Please draw the holder for a pinion's two taper roller bearings. It makes them one cartridge that slides into an aluminium gear housing. Datum: the housing's seat face on the pinion axis, positive toward the motor.

- Housing: bore 50 mm from −32 to 0; counterbore 83 mm; six M6 threads on a 69 mm circle.
- Between seat and part: a shim, nominally 1.5 mm.
- Bearings: outer rings 42 mm across and 11 wide, back to back, with their backs at −17.75 and −9.75.
- Motor side: an adapter with an 81 mm foot and a 42 mm spigot, 3 long, centred by this part; its face lies at 7.5. The M6 screws pass through both.

Thrust reaches 2.8 kN either way. The housing warms by up to 40 K. Grease must not escape past the part on either side. 400 a year.

Heat settles the material. An aluminium case would grow away from the 42 mm outer rings by 42 × 11 × 10⁻⁶ × 40 = 0.018 mm and upset the bearings' setting. C45 steel grows with them. It is turned from bar, and the cup seats are ground true to the pilot.

A shoulder 8 mm long with a 36 mm bore stands between the two rings and takes thrust both ways. The pilot is 49.96 mm, so the cartridge slides in and out of the housing by hand.

The pilot's O-ring groove lies over that shoulder, where the wall is 7 mm; beside the rings it is only 4. A second groove in the end face seals against the adapter.

The flange is 81 mm across and 6 thick, with six 6.6 mm holes. The 42 mm bore runs out through it and centres the adapter's spigot.

The part in CadQuery (millimetres):

```python
"""Bearing case. z runs toward the motor from the part's inner end, which lies at -29 from the housing's seat face; the stations (_S) put that seat face at 90."""

import cadquery as cq

CLEAR = {4: 4.5, 5: 5.5, 6: 6.6}
EDGE = 0.5  # lead-in and broken edge
SLIP = 0.04  # off the diameter of a pilot
GLAND = {1.5: (2, 1.15), 2: (2.7, 1.55)}  # O-ring cord: width and depth of its groove
TAPER_OD = 42
TAPER_T = 14.25
CASE_ORING = (47, 2)
SEAT_S = 90
TAPER_S, CUP_SHOULDER_L, CUP_SHOULDER_D = 58, 8, 36  # the first cone's back, and the case's shoulder between the cups
CUP_S = TAPER_S + TAPER_T  # the first cup's back
CASE_D, CASE_S, CASE_FLANGE_T, CASE_GROOVE_S = 50, 61, 6, 76
SHIM_T = 1.5  # sets the backlash from outside; stocked in the sheet gauges from 0.3 to 2.66
FOOT_D = 81
CASE_PCD, CASE_SCREWS = 69, 6  # in line with the access holes in the adapter's plate


def gland_radii(oring):
    bore, cord = oring
    return (bore + cord - GLAND[cord][0]) / 2, (bore + cord + GLAND[cord][0]) / 2


CASE_SEAT_S = SEAT_S + SHIM_T
CASE_TOP_S = CASE_SEAT_S + CASE_FLANGE_T
CASE_GROOVE = (CASE_GROOVE_S - CASE_S - GLAND[2][0] / 2, CASE_GROOVE_S - CASE_S + GLAND[2][0] / 2, CASE_ORING[0])

flange = (
    cq.Workplane("XY", origin=(0, 0, CASE_SEAT_S - CASE_S))
    .circle(FOOT_D / 2)
    .extrude(CASE_FLANGE_T)
    .edges("%CIRCLE")
    .chamfer(EDGE)
)

# pilot and flange, bored from both ends down to the shoulder between the cups
case = (
    cq.Workplane("XY")
    .circle((CASE_D - SLIP) / 2)
    .extrude(CASE_SEAT_S - CASE_S)
    .faces("<Z")
    .edges()
    .chamfer(2 * EDGE)
    .union(flange)
    .faces(">Z")
    .workplane()
    .cboreHole(CUP_SHOULDER_D, TAPER_OD, CASE_TOP_S - CUP_S - CUP_SHOULDER_L)
    .faces("<Z")
    .workplane()
    .hole(TAPER_OD, CUP_S - CASE_S)
    .faces("<Z or >Z")
    .edges(cq.selectors.RadiusNthSelector(0))
    .chamfer(EDGE)
)

# O-ring groove around the pilot
start, end, d = CASE_GROOVE
groove = cq.Workplane("XY", origin=(0, 0, start)).circle(CASE_D / 2).circle(d / 2).extrude(end - start)
case = case.cut(groove)

# screw holes, and the O-ring groove in the flange's face
inner, outer = gland_radii(CASE_ORING)
case = (
    case.faces(">Z")
    .workplane(origin=(0, 0, 0))
    .polarArray(CASE_PCD / 2, 0, 360, CASE_SCREWS)
    .hole(CLEAR[6])
    .faces(">Z")
    .workplane(origin=(0, 0, 0))
    .circle(outer)
    .circle(inner)
    .cutBlind(-GLAND[CASE_ORING[1]][1])
)

result = case
```
